On top of a medical console's cabinet lies a domed trim, through which a mast moves. This cover lies on the trim and hides its screws. Datum: floor under the cabinet's centre, y to the rear, mm.

- The trim's top is part of a sphere of radius 2,197, highest (919) at y 120. At height 840 it is 360 wide and its front is at y −327; its rear is at y 316 at height 877.
- Trim screws sit in wells at x ±130, y ±290. Service staff must reach them without tools on this part.
- The mast's neck, 45 across, travels from y −100 to 100 in a trim slot 50 wide that ends at y ±147.5. Leave that slot fully open.
- A turning ring, 76 across, passes over at height 963.
- Flame-retardant, wiped with disinfectant, no load beyond a resting hand. 200 a year.

The cover is a second skin over the trim, so it takes the trim's dome and is thermoformed from flame-retardant ABS, 2.5 mm thick.

Inside, it clears the trim's top by 0.2 mm and its sides by 3.5 mm. It therefore rests on the dome and not on its rim. Strips of flame-retardant foam rubber, 4 mm thick, are stuck inside its two sides and squeezed to 3.5 mm against the trim. They hold it by friction and centre it: without them it could shift by 3.5 mm and cover 1.5 mm of the slot. Pulled off by hand, it bares the four screws. Its highest point is at 922 mm, 41 mm under the turning ring.

The rim is trimmed in one plane that rises 3.2° to the rear. This leaves a band about 30 to 50 mm high, open only in front, with a 12 mm radius at the top edge.

The mast's opening is 54 mm wide, 2 mm more on each side than the slot, and ends about 5 mm behind it. Toward the front it widens to about 200 mm and runs out through the edge. The screw wells, further out, stay covered.

The part in CadQuery (millimetres):

```python
"""Top cover, built with its rim on z = 0. TOP places it in the brief's datum: origin at (0, -330, 840), tilted by 3.2 degrees with the rear up."""

import cadquery as cq

TOP_WALL = 2.5

HOOD_CROWN, HOOD_RADIUS, SLOT_HALF = (0, 120, 922), 2200, 25
TOP_ORIGIN, TOP_TILT = (0, -330, 840), 3.2
TOP_OVERHANG = 6


def section(z, half, front, rear, side):
    """A rounded outline of the cabinet at height z, moved inward by side."""
    return (
        cq.Sketch()
        .push([(0, (front + rear) / 2)])
        .rect(2 * (half - side), rear - front - 2 * side)
        .reset()
        .vertices()
        .fillet(24 - side)
        .moved(cq.Location((0, 0, z)))
    )


def hood(side, roof, edge):
    """The crowned top of the cabinet, inset at its sides and under its roof."""
    x, y, z = HOOD_CROWN
    crown = cq.Workplane("YZ", origin=(x, y, z - HOOD_RADIUS)).sphere(HOOD_RADIUS - roof)
    return (
        cq.Workplane("XY")
        .placeSketch(
            section(740, 185.5, -331, 337, side),
            section(940, 175, -324, 306, side),
        )
        .loft()
        .intersect(crown)
        .faces(">Z")
        .edges()
        .fillet(edge)
    )


def top_body(inset):
    x, y, z = TOP_ORIGIN
    return (
        hood(inset - TOP_OVERHANG, inset, 12 - inset)
        .translate((-x, -y, -z))
        .rotate((0, 0, 0), (1, 0, 0), -TOP_TILT)
    )


def formed(body, wall):
    """A sheet drawn over body(wall), with its rim trimmed at z = 0."""
    above_rim = cq.Workplane("XY").box(1000, 2000, 300, centered=(True, True, False))
    return body(0).cut(body(wall)).intersect(above_rim)


slot = (
    cq.Workplane("XY", origin=(0, 0, -1))
    .polyline(
        [
            (108, -30),
            (58, 150),
            (SLOT_HALF + 2, 185),
            (SLOT_HALF + 2, 486),
            (-SLOT_HALF - 2, 486),
            (-SLOT_HALF - 2, 185),
            (-58, 150),
            (-108, -30),
        ]
    )
    .close()
    .extrude(120)
    .edges("|Z")
    .edges(cq.selectors.BoxSelector((-100, 100, -10), (100, 200, 130)))
    .fillet(40)
    .edges("|Z and >Y")
    .fillet(SLOT_HALF)
)

cover = formed(top_body, TOP_WALL).cut(slot)

result = cover
```
